Supports a table holder for a hot dish; each holder stands on four, so 80,000 a year. Heights are from the table, distances from the wall's outer face.
- Wall: brass sheet, 0.91 mm, lower edge at 20 mm, plain up to 32 mm. The foot attaches to its inner face, which has a radius of 59 mm at two of the places and 134 mm at the other two.
- Hot dish: at least 15 mm inside the outer face at that height.
- Table contact: 10 to 15 mm outside the face, so that the holder doesn't tip. Nothing may reach further out than 30 mm.
- Load: 73 N upward at the contact.
- Polished tables must not be scratched. The holder is washed by hand and should look ornate.

Two wall curves would call for two feet. I make one, with its tab's outer face at R82, between them. Over the tab's 16 mm width it misses either wall by 0.15 mm at most, which solder fills. The tab overlaps the wall by 10 mm, and the tipping load puts about 3.5 MPa on the solder.

At this number a press die pays: brass strip, 1.21 mm, is blanked, formed, restruck and trimmed, then tumbled. It is nickel plated together with the wall, after soldering.

Below the wall's edge the sheet steps outward into a shoulder 37 mm wide, then narrows to an ankle of about 13.5 mm. There the load gives 73 x 10 / (13.5 x 1.21² / 6) = 220 MPa. The weak section is the tab at the wall's lower edge, 16 mm wide but 13.5 mm from the contact: 73 x 13.5 / (16 x 1.21² / 6) = 250 MPa, against about 360 at yield.

The toe is an oval pad, 10.6 x 17.4 mm, dished so that it stands on a smooth, rounded underside 12 mm out. The raised knee and two domes are ornament.

The model, in CadQuery:

```python
"""Foot."""

import cadquery as cq
from math import cos, radians, sin, sqrt

END_R = 60
BAND_T = 0.91
FOOT_T, FOOT_R = 1.21, 83  # curved in plan between the band's two radii, so that one foot fits ends and sides
SHOULDER, ANKLE = (4, 19, 3), (0.7, 2.3, 4)  # corners of its face, with their radii
KNEE, KNEE_R, KNEE_W, KNEE_FLANK, KNEE_EDGE_R, CREASE_R = (-2.5, 11.5), 7.5, 15.5, (4, 3), 2.5, 0.6
DOME_Y, DOME_Z, DOME_R, DOME_H = 15, 14.5, 3.2, 1.2
TOE_X, TOE_L, TOE_W, BOWL_R = 12, 10.6, 17.4, (16, 40)  # an oval pad, dished lengthwise and across
TAB_W, TAB_Z, TAB_R = 16, 30, 1  # its tab is soldered inside the lower border
FOOT_LEAN = 28  # it is pressed, and its outline drawn, from so far above the level
FOOT_OUTLINE = [(TAB_W / 2, 27, 2), (TAB_W / 2, 17.5, 1), (15, 17.5, 2), (22.5, 12, 4.5), (7, 3.5, 4), (6.6, 0, 3), (8.6, -3, 3), (8.6, -9, 0)]  # across, up, radius
FOOT_VIEW = cq.Plane((0, 0, 0), (0, 1, 0), (cos(radians(FOOT_LEAN)), 0, sin(radians(FOOT_LEAN))))


def rounded(corners, under=0):
    """A sketch from corners (x, y, radius), drawn in by so much."""
    face = cq.Face.makeFromWires(cq.Wire.makePolygon([cq.Vector(x, y) for x, y, _ in corners], close=True))
    for x, y, r in corners:
        if r:
            corner = min(face.Vertices(), key=lambda v: (v.Center() - cq.Vector(x, y)).Length)
            face = face.fillet2D(r, [corner])
    wire = face.outerWire()
    if under:
        wire = wire.offset2D(-under)[0]
    return cq.Sketch().face(wire)


def foot_form(under):
    """All that lies behind the foot's face, or so far under it: tab, shoulder, ankle and toe, the knee and two domes."""
    far = END_R - 5
    knee = [(KNEE_R - KNEE_FLANK[0], KNEE_W / 2 + KNEE_FLANK[1], 0), (KNEE_R, KNEE_W / 2, KNEE_EDGE_R)]
    knee = [(-KNEE_R, knee[0][1], 0), *knee]
    face = ANKLE[0] + (SHOULDER[0] - ANKLE[0]) * (DOME_Z - ANKLE[1]) / (SHOULDER[1] - ANKLE[1])
    dome_x = sqrt((FOOT_R + face + DOME_H - DOME_R) ** 2 - DOME_Y**2) - FOOT_R

    profile = rounded([(-BAND_T, far, 0), (-far, far, 0), (-far, -far, 0), (far, -far, 0), (far, ANKLE[1], 0), ANKLE, SHOULDER,
                       (-BAND_T, SHOULDER[1], TAB_R)], under)
    form = cq.Workplane("XZ").placeSketch(profile).revolve(360, (-FOOT_R, 0), (-FOOT_R, 1))

    half_knee = (
        rounded([(x, -y, r) for x, y, r in knee] + knee[::-1], under)
        .push([(KNEE_R, 0)])
        .rect(2 * KNEE_R, 4 * KNEE_R, mode="i")
        .reset()
    )
    form = form.union(
        cq.Workplane("XY", origin=(KNEE[0], 0, KNEE[1])).placeSketch(half_knee).revolve(360, (0, 0), (0, 1))
    )

    domes = (
        cq.Workplane(cq.Plane((dome_x, 0, DOME_Z), (-1, 0, 0), (0, 0, 1)))
        .pushPoints([(0, -DOME_Y), (0, DOME_Y)])
        .sphere(DOME_R - under, combine=False)
    )
    form = (
        form.union(domes)
        .edges()
        .filter(lambda e: e.geomType() not in ("LINE", "CIRCLE"))
        .fillet(CREASE_R + under)
    )

    bowl_y = BOWL_R[1] + FOOT_T + under - ANKLE[1] - 0.2
    bowl_x = sqrt((BOWL_R[0] + under) ** 2 - (bowl_y - BOWL_R[1] + BOWL_R[0]) ** 2)
    bowl = (
        cq.Workplane("XY", origin=(0, 0, FOOT_T + BOWL_R[1]))
        .moveTo(TOE_X - bowl_x, bowl_y)
        .threePointArc((TOE_X, BOWL_R[1] + under), (TOE_X + bowl_x, bowl_y))
        .close()
        .revolve(180, (0, 0), (-1, 0))
    )
    return form.cut(bowl)


outline = (
    cq.Workplane(FOOT_VIEW)
    .workplane(offset=-TAB_Z)
    .placeSketch(rounded([(-y, up, r) for y, up, r in FOOT_OUTLINE] + FOOT_OUTLINE[::-1]))
    .extrude(2 * TAB_Z)
)

# all beyond the front half of the toe's oval
beyond = (
    cq.Sketch()
    .push([(TOE_L, 0)])
    .rect(2 * TOE_L, 2 * TOE_W)
    .reset()
    .ellipse(TOE_L / 2, TOE_W / 2, mode="s")
    .faces()
    .val()
)
rise = FOOT_VIEW.yDir * (TOE_L / 2)
toe_cut = cq.Solid.extrudeLinear(
    beyond.moved(cq.Location(cq.Vector(TOE_X, 0, ANKLE[1] - FOOT_T / 2) - rise)), rise * 2
)

result = foot_form(0).cut(foot_form(FOOT_T)).intersect(outline).cut(cq.Workplane(obj=toe_cut))
```
